At the end of a robot's hand, a reducer turns the tool flange. This part holds the lip seal that keeps grease in and dust out. The reducer's fixing screws also pass through it, so it carries their clamping force. Heights are from the front of the reducer's flange, on which the part sits.

- Reducer: a pilot of 99.96 mm, 4 mm high, on a flange of 136 mm. The flange has a 5.03 mm hole for a pin, 4.4 mm deep, on a 112 mm circle, 90° clockwise from the zero mark as seen from the front.
- Eight M5 screws of class 12.9 on a 112 mm circle, about 10 kN each. The first is 22.5° from the zero mark.
- Lip seal: 80 × 100 × 10 mm. It must be concentric with the pilot and unable to work outward.
- The turning flange has a 94 mm neck from 17 mm up, and its 112 mm rim starts at 32 mm.
- Zero mark: a 6.35 mm key laid in a notch in that rim must also fit a notch here.
- The ring must go on in one angular position only.
- 150 a year.

One bore does two jobs. At 100 mm it fits the reducer's pilot and also takes the seal, so the two are concentric without a second set-up. The bore is 15 mm deep and ends at a shoulder, against which the seal is pressed. Beyond it the opening is 96 mm, 1 mm clear of the turning neck.

The screws settle the material. Each head presses with 10,000 N / 33 mm² = 300 MPa, which C45 steel carries and soft aluminium would not. The heads are sunk 6 mm, with 16 mm of steel under them.

The ring is turned from tube, 124 mm outside and 22 mm high, so it stays 10 mm below the flange's rim. Bore, shoulder and joint face are cut in one chucking. A 5 mm diamond pin, pressed into the joint face between two screws, fixes the angle. A notch for the 6.35 mm zero key is cut 5 mm down from the front into the outer rim. Its round end is centred 54 mm from the axis, 2 mm inside the edge of the flange's rim, so that a straight key can lie in both notches. Centred 63 mm out, outside the ring, the notch would be only 6.0 mm wide at the edge, and the key wouldn't go in. Cut 8 mm down, it would leave 0.8 mm of steel to the seal's bore; 5 mm down, it leaves 2.2 mm. The notch in the flange's rim is centred 57 mm from the axis, outside that rim, and doesn't take the key either. The flange's designer is asked to move it in by 3 mm, to 54 mm.

CAD program (CadQuery, mm):

```python
"""Seal ring."""

import cadquery as cq

LEAD_IN = 0.5
SEAL_RING_R, SEAL_RING_T = 62, 22
FLANGE_NECK_R = 47

CLEARANCE = {5: 5.5}
COUNTERBORE = {5: 9.5}
DRILL_POINT = 0.3  # length of a 118 degree point, in diameters

NOTCH_W = 6.35

WRIST_SEAL_OD, WRIST_SEAL_DEPTH = 100, 15  # the reducer has a pilot in front, which centres the bore of the lip seal
CASE_M, CASE_PCD, CASE_COUNT, CASE_START = 5, 112, 8, 22.5
CASE_SINK = SEAL_RING_T - 16
DOWEL_D, DOWEL_PRESSED, DOWEL_Y = 5, 8, -56
SEAL_RING = (
    (WRIST_SEAL_OD / 2 + LEAD_IN, 0), (SEAL_RING_R, 0), (SEAL_RING_R, SEAL_RING_T - 0.5), (SEAL_RING_R - 0.5, SEAL_RING_T),
    (FLANGE_NECK_R + 1, SEAL_RING_T), (FLANGE_NECK_R + 1, WRIST_SEAL_DEPTH), (WRIST_SEAL_OD / 2, WRIST_SEAL_DEPTH), (WRIST_SEAL_OD / 2, LEAD_IN),
)  # the seal is pressed up to a shoulder in the bore that takes the reducer's pilot
ZERO_6_R, ZERO_6_DEPTH = 54, 5  # the round end's centre; the notch in the flange's rim must move in to it too, from 57, before a straight key lies in both; the floor stays clear of the seal's bore

# A seated pin is driven down on a ledge in its hole, over a pocket for the air
tight_d, pocket_d, pocket_depth = DOWEL_D - 0.02, DOWEL_D / 2, DOWEL_PRESSED + 1
dowel_hole = (
    cq.Workplane("XZ", origin=(0, DOWEL_Y, 0))
    .polyline([
        (0, 0), (tight_d / 2, 0), (tight_d / 2, DOWEL_PRESSED), (pocket_d / 2, DOWEL_PRESSED),
        (pocket_d / 2, pocket_depth), (0, pocket_depth + DRILL_POINT * pocket_d),
    ])
    .close()
    .revolve(360, (0, 0), (0, 1))
)

# A zero mark for a 1/4 inch key: a slot that runs out along x, from the round end of its floor
zero_notch = (
    cq.Workplane("XY", origin=(ZERO_6_R + 15, 0, SEAL_RING_T - ZERO_6_DEPTH))
    .slot2D(30 + NOTCH_W, NOTCH_W)
    .extrude(ZERO_6_DEPTH)
)

ring = (
    cq.Workplane("XZ")
    .polyline(SEAL_RING)
    .close()
    .revolve(360, (0, 0), (0, 1))
    .faces(">Z")
    .workplane(origin=(0, 0, SEAL_RING_T))
    .polarArray(CASE_PCD / 2, CASE_START, 360, CASE_COUNT)
    .cboreHole(CLEARANCE[CASE_M], COUNTERBORE[CASE_M], CASE_SINK)
    .cut(dowel_hole)
    .cut(zero_notch)
)

result = ring
```
